A red trim ring goes round the muzzle end of a toy cannon, whose white ABS housing is split lengthwise into two halves. Distances run along the cannon from its rear end. The ring's seat is round, with a radius of 15.1 mm at 42.9 mm that falls to 15.0 mm at 53.2 mm. Behind the seat the housing swells to a radius of 17.4 mm at 42.6 mm and 18.9 mm at 36.6 mm, and ahead of it the muzzle has 14.1 mm as far as 59.4 mm. On top a raised shield runs into the seat, 9.6 mm wide at 43 mm and narrowing to 4.8 mm at 49 mm, where it ends square. The ring is fitted last, after the halves are joined, and must not turn. It will be knocked when the toy falls. Plan for 200,000 a year.

Fitted last and from the front, the band can be a closed ring. It then also keeps the two halves from spreading at the muzzle.

Its bore tapers with the seat, from 15.27 to 15.18 mm radius, so it slides on easily and ends with 0.1 to 0.2 mm all round. A wider mouth at the rear helps it start. The outside is 16.7 mm at the rear and 16.4 mm near the front. That keeps it below the 17.4 mm swell behind it, which takes the knocks when the cannon lands flat, and leaves a wall of 1.2 to 1.4 mm. When the cannon lands about 9° to 17° nose down, the ring's front edge can strike first, as it stands 2.3 mm above the muzzle; the wall then gives by less than 0.2 mm before the seat backs it.

A notch open to the rear fits the shield with 0.1 mm play. It stops the ring turning, and its end at 49.1 mm leaves 3.2 mm of closed ring in front.

ABS bonds to the ABS housing with solvent cement. It must be the kind thickened with dissolved ABS, since thin solvent doesn't bridge the gap of 0.17 mm, and only the cement keeps the ring from sliding off forward. Both tapers let it leave a plain two-part mould, whose core also fills the notch.

CAD program (build123d, mm):

```python
"""Cannon band. z is the distance along the cannon from its rear end; the cannon's top, with the shield and the notch, is toward -y."""

import math
from build123d import *

CORE_DRAFT = 0.6
PLAY = 0.1
BAND = (42.9, 53.2, 15.1)
SHIELD = [(2.4, 49), (5.4, 41.5), (5.2, 30.5), (3, 27.5)]  # x, along the cannon
FRONT = Plane.XZ


def tan(angle):
    return math.tan(math.radians(angle))


def both(points):
    """An outline from its right half."""
    return [*points, *[(-x, y) for x, y in reversed(points) if x]]


def inset(points, by):
    """The outline with every side moved inward."""
    following = [*points[1:], points[0]]
    turn = math.copysign(1, sum(a[0] * b[1] - a[1] * b[0] for a, b in zip(points, following)))
    moved = []
    for a, p, b in zip([points[-1], *points], points, following):
        u, v = (Vector(p) - Vector(a)).normalized(), (Vector(b) - Vector(p)).normalized()
        way = Vector(-u.Y - v.Y, u.X + v.X) * (turn * by / (1 + u.dot(v)))
        moved.append((p[0] + way.X, p[1] + way.Y))
    return moved


def outline(points, height, radius=0):
    wire = Wire.make_polygon([(x, y, height) for x, y in points])
    return wire.fillet_2d(radius, wire.vertices()) if radius else wire


def pad(points, start, end, taper=CORE_DRAFT, plane=Plane.XY, radius=0):
    """An outline drawn from start to end along the plane's normal; it narrows on the way by the taper."""
    if not taper:
        return Solid.extrude(plane * Face(outline(points, start, radius)), plane.z_dir * (end - start))
    lean = abs(end - start) * tan(taper)
    far = outline(inset(points, lean), end, radius and max(radius - lean, 0.3))
    return Solid.make_loft([plane * outline(points, start, radius), plane * far], ruled=True)


def band_notch():
    return pad(inset(both(SHIELD), -PLAY), 13, 18, 0, FRONT)


start, end, seat = BAND
with BuildPart() as band:
    with BuildSketch(Plane.XZ):
        Polygon((seat + 0.45, start + 0.05), (16.7, start + 0.05), (16.4, end - 1.3), (16.1, end - 0.9), (seat + 0.08, end - 0.9), (seat + 0.17, start + 0.5), align=None)
    revolve(axis=Axis.Z)
    add(band_notch(), mode=Mode.SUBTRACT)

result = band.part
```
